A geared drill has three selector levers, two for speed and one for feed. This hub joins a lever to its shaft and holds the ball that clicks into each position. One design should serve all three. Datum: the fixed face that the hub turns against, on the shaft's axis.

- Shaft: 12 mm, ending 27 mm in front of the face; it must turn with the hub.
- Ball: 8 mm, running on the face 23 mm from the axis, opposite the lever. Its spring is 7.55 mm in diameter and needs its far end 27 mm from the face.
- Lever rods: 11.1 or 12.7 mm, with an M8 end 12 mm long. They should lean 8 degrees away from the machine.
- The hub must cover a 61 mm hole in the plate round it.
- A hand pulls with up to 100 N, 130 mm from the axis.
- Handled daily, splashed with coolant; 900 a year.

I start from a turned round, because most of the hub is a disc. Its foot is 66 mm across and 12 mm high, which covers the 61 mm hole by 2.5 mm all round. It begins 0.2 mm off the fixed face, so it does not scrape.

Only the middle needs more height. Above the foot I mill both sides away and leave a ridge 26 mm wide and 33 mm high, in line with the lever. The ridge holds everything: the shaft's blind bore, 28 mm deep; a 4 mm cross hole for the pin that makes hub and shaft turn together; the ball's hole, 8.1 mm and 27 mm deep; and the lever's socket on the other side.

The socket is 13 mm wide, so both rod sizes go in, and an M8 thread below it holds them. It leaves 6.5 mm of steel on either side.

With turning, milling and drilling on 900 hubs a year, free-cutting steel saves time. Chrome plating protects it from coolant and hands.

CAD program (OpenSCAD, mm):

```openscad
// Lever hub.

$fn = 180;

eps = 0.01;

CROSS_PIN = 4;
KNOB_THREAD = 8;
LEVER_HUB_D = 66;
LEVER_DISC = 12;
LEVER_RIDGE = 26;
SHIFT_D = 12;
DETENT_R = 23;
// on a lever hub
SOCKET_D = 13;
SOCKET_DEPTH = 17;
HUB_BORE = 28;
DETENT_BALL = 8;
DETENT_FLOOR = 27;

HUB_BOTTOM = 0.2;
HUB_TOP = 33;
HUB_EDGE = 1.2;
RIDGE_R1 = 31;  // at the disc
RIDGE_R2 = 28;  // at the top, before rounding
RIDGE_ROUND = 3;

module bore(d, z0, z1) {
    translate([0, 0, z0]) cylinder(d = d, h = z1 - z0);
}

// A round from z0 to z1 with both ends chamfered.
module turned(d, z0, z1, edge) {
    r = d / 2;
    rotate_extrude()
        polygon([
            [0, z0], [r - edge, z0], [r, z0 + edge],
            [r, z1 - edge], [r - edge, z1], [0, z1]
        ]);
}

// The tapered round above the disc, with its top edge rounded.
module dome() {
    lean = atan((RIDGE_R1 - RIDGE_R2) / (HUB_TOP - LEVER_DISC));
    cx = RIDGE_R2 - RIDGE_ROUND * tan((90 - lean) / 2);
    cz = HUB_TOP - RIDGE_ROUND;
    steps = 24;
    rotate_extrude()
        polygon(concat(
            [[0, LEVER_DISC - eps], [RIDGE_R1, LEVER_DISC - eps], [RIDGE_R1, LEVER_DISC]],
            [for (i = [0 : steps])
                let (a = lean + (90 - lean) * i / steps)
                [cx + RIDGE_ROUND * cos(a), cz + RIDGE_ROUND * sin(a)]],
            [[0, HUB_TOP]]
        ));
}

module ridge() {
    intersection() {
        dome();
        translate([-LEVER_RIDGE / 2, -40, 0]) cube([LEVER_RIDGE, 80, 40]);
    }
}

difference() {
    union() {
        turned(LEVER_HUB_D, HUB_BOTTOM, LEVER_DISC, HUB_EDGE);
        ridge();
    }

    bore(SHIFT_D, 0, HUB_BORE);

    // cross pin
    translate([0, 0, 20]) rotate([0, 90, 0]) bore(CROSS_PIN, -14, 14);

    // detent
    translate([0, DETENT_R, 0]) bore(DETENT_BALL + 0.1, 0, DETENT_FLOOR);

    // lever socket
    translate([0, -20, 22]) rotate([82, 0, 0]) {
        bore(SOCKET_D, 0, 20);
        bore(KNOB_THREAD, -SOCKET_DEPTH, eps);
    }
}
```
